Please design the face half of a toy robot's round head. A child turns the head by hand, and it should stay where it is left.

Datum: the head's centre; X up, Z to the face, seam at Z 0. The back shell is a hemisphere of radius 30.8, 1.8 thick, with a 0.6 lip on its inner half and a crown band raised by 0.9. Its 2.2 x 6.5 thread-forming screws arrive through 4.7 sockets with floors at (22, 0, 5) and (-19.8, ±14, 2).

The trunk's top is flat at X -28.1, 1.8 thick, with a 10.2 hole. The trunk is two shells, which close round the neck. A 10 x 2 O-ring goes behind that wall and needs a gap of 1.55.

A glued visor, 1.15 thick, lies flush in the face. Half its outline (X, Y): (-19, 14) with a radius of 30, (-15, 26), (-10, 34), (-1.5, 34), (11, 23.5), (5, 17). Its sides end at Z 3.55. It has 3 mm pegs at (-7, ±11). Pushes reach 10 N at the crown. 100,000 a year.

The face must match the back's sphere, hold a flush visor and turn with some friction. It is an ABS half shell that opens along Z, without slides.

The wall is 2.4 mm, thicker than the back's 1.8, because the visor's recess takes 1.2 and leaves 1.2 behind it. Two 3.1 mm holes locate the visor's pegs while the glue sets.

Below the chin's flat, this shell forms half of a round neck, 10 mm in diameter, with a 14.5 mm flange. The flange sits 3.45 mm from the flat: 0.1 of play, 1.8 of trunk wall and the ring's 1.55. Squeezed there, the ring holds the pose. The neck is hollow, 5.5 mm inside, to avoid sink marks. With 10 N at the crown, 59 mm up, it sees 590/89 = 6.6 MPa from the side. From front or back its halves, which are not glued to each other, can slip and bend singly: 590/37 = 16 MPa at worst, against some 40 for ABS.

Three 4.5 mm bosses enter the back's sockets, and a rebate takes its lip. The crown band runs on across the seam.

The model, in CadQuery:

```python
"""Head front."""

from math import radians, sqrt, tan
import cadquery as cq


def mirrored(outline):
    """An outline that is symmetric about the X axis, from its corners on the +Y side."""
    return [*outline, *((c[0], -c[1], *c[2:]) for c in outline[::-1] if c[1])]


DRAFT = 0.75
RIB_DRAFT = 0.6
PEG_DRAFT = 3
WALL = 1.8
PLAY, SNUG = 0.1, 0.05                      # a side: sliding, and located
PILOT_D, BOSS_D = 1.76, 4.5
PILOT_MAX = 13
LIP_H = 0.6
HEAD_R = 30.8
CHIN = 28
CROWN_RISE = 0.9
HEAD_SCREWS = ((22, 0, 5), (-19.8, 14, 2), (-19.8, -14, 2))
CROWN = mirrored([(13, 11.5, 4), (23, 15, 10), (36, 15)])
VISOR = mirrored([(-19, 14, 30), (-15, 26), (-10, 34), (-1.5, 34), (11, 23.5), (5, 17)])
VISOR_T, VISOR_FROM, VISOR_PEGS, VISOR_PEG_D = 1.2, 3.5, ((-7, 11), (-7, -11)), 3
NECK_PEG = (10, 14.5, WALL, 5.5)
FLANGE_T = 1.8
RING_GAP = 1.55                             # O-ring 10 x 2, 50 Shore A: squeezed 17% once the play is taken up, it holds 0.1 N m


def prism(outline, z0, z1, draft=DRAFT):
    """A clockwise outline of corners (x, y) or, where convex, (x, y, radius), drawn at z0 and carried to z1, where it is smaller by the draft."""
    def ring(z, shrink):
        corners, edges, tangents = [cq.Vector(c[0], c[1], z) for c in outline], [], []
        for k, corner in enumerate(corners):
            a = (corner - corners[k - 1]).normalized()
            b = (corners[(k + 1) % len(corners)] - corner).normalized()
            inward = cq.Vector(0, 0, -1).cross(a + b) * (1 / (1 + a.dot(b)))
            corner = corner + inward * shrink
            radius = outline[k][2] - shrink if len(outline[k]) > 2 else 0
            reach = radius * tan(a.getAngle(b) / 2)
            tangents.append((corner - a * reach, corner + b * reach, a if radius else None))
        for (start, end, way), following in zip(tangents, tangents[1:] + tangents[:1]):
            if way:
                edges.append(cq.Edge.makeTangentArc(start, way, end))
            edges.append(cq.Edge.makeLine(end, following[0]))
        return cq.Wire.assembleEdges(edges)

    rings = [ring(z0, 0), ring(z1, abs(z1 - z0) * tan(radians(draft)))]
    return cq.Workplane(obj=cq.Solid.makeLoft(rings, True))


def ball(radius):
    return cq.Workplane("XY").sphere(radius, angle1=-5).rotate((0, 0, 0), (0, 0, 1), 180)


def head_body(wall=0):
    """The head's shape, so far inside its surface, with a flat at the chin that leans back from the seam by the draft."""
    lean, chin = tan(radians(DRAFT)), wall - CHIN
    flat = (
        cq.Workplane("XZ")
        .polyline([(chin - 5 * lean, -5), (-CHIN - 40, -5), (-CHIN - 40, 60), (chin + 60 * lean, 60)])
        .close()
        .extrude(45, both=True)
    )
    return ball(HEAD_R - wall * 4 / 3).cut(flat)   # the face is thicker, for the visor's recess


def neck_turned(profile):
    """A solid of revolution about the neck's axis, from corners (along, radius)."""
    plane = cq.Plane(origin=(-CHIN, 0, 0), xDir=(-1, 0, 0), normal=(0, 0, 1))
    return cq.Workplane(plane).polyline(profile).close().revolve(360, (0, 0, 0), (1, 0, 0))


def screw_post(at):
    """A boss with a led-in pilot hole for a thread-forming screw."""
    r, boss, slope, top = PILOT_D / 2, BOSS_D / 2, tan(radians(RIB_DRAFT)), 60 - at[2]
    return (
        cq.Workplane("XZ", origin=at)
        .polyline([
            (r + 0.2, 0), (boss, 0), (boss + top * slope, top), (0, top),
            (0, PILOT_MAX), (r - PILOT_MAX * slope, PILOT_MAX), (r, 0.2),
        ])
        .close()
        .revolve(360, (0, 0, 0), (0, 1, 0))
    )


# Outer shape, with the visor's recess and the raised crown
shell = head_body()
shell = shell.cut(prism(VISOR, VISOR_FROM, 40, -RIB_DRAFT).cut(ball(HEAD_R - VISOR_T)))
shell = shell.union(ball(HEAD_R + CROWN_RISE).intersect(prism(CROWN, -0.5, 60)))

# Flanged neck peg, round for a joint that turns
neck, flange, bore = NECK_PEG[0] / 2, NECK_PEG[1] / 2, NECK_PEG[3] / 2
cone = tan(radians(PEG_DRAFT))
seat = SNUG + NECK_PEG[2] + RING_GAP + SNUG
tip = seat + FLANGE_T
shell = shell.union(neck_turned([
    (-1, 0), (-1, neck), (seat, neck), (seat + (flange - neck) * cone, flange),
    (tip, flange), (tip + (flange - 1) * cone, 1), (tip + (flange - 1) * cone, 0),
]))

# Seam, cavity and the hollow in the peg
beyond_seam = cq.Workplane("XY", origin=(0, 0, -200)).box(400, 400, 200, centered=(True, True, False))
shell = shell.cut(beyond_seam).cut(head_body(WALL))
shell = shell.cut(neck_turned([
    (-3, 0), (-3, bore), (seat, bore), (seat + (bore - 1) * cone, 1), (seat + (bore - 1) * cone, 0),
]))

# Rebate for the lip on the back shell's rim
inset = WALL / 2 - SNUG
rim_r, rim_x = HEAD_R - inset, inset - CHIN
rim_y = sqrt(rim_r**2 - rim_x**2)
rebate = (
    cq.Workplane("XY", origin=(0, 0, -1))
    .moveTo(rim_x, -rim_y)
    .threePointArc((rim_r, 0), (rim_x, rim_y))
    .close()
    .extrude(1 + LIP_H + PLAY)
)
shell = shell.cut(rebate)

# Screw bosses, carried into the middle of the wall
middle = head_body(WALL * 0.75)
for screw in HEAD_SCREWS:
    shell = shell.union(screw_post(screw).intersect(middle))

# Holes for the visor's pegs
peg_holes = (
    cq.Workplane("XY", origin=(0, 0, 20))
    .pushPoints(VISOR_PEGS)
    .circle(VISOR_PEG_D / 2 + SNUG)
    .extrude(15)
)
result = shell.cut(peg_holes)
```
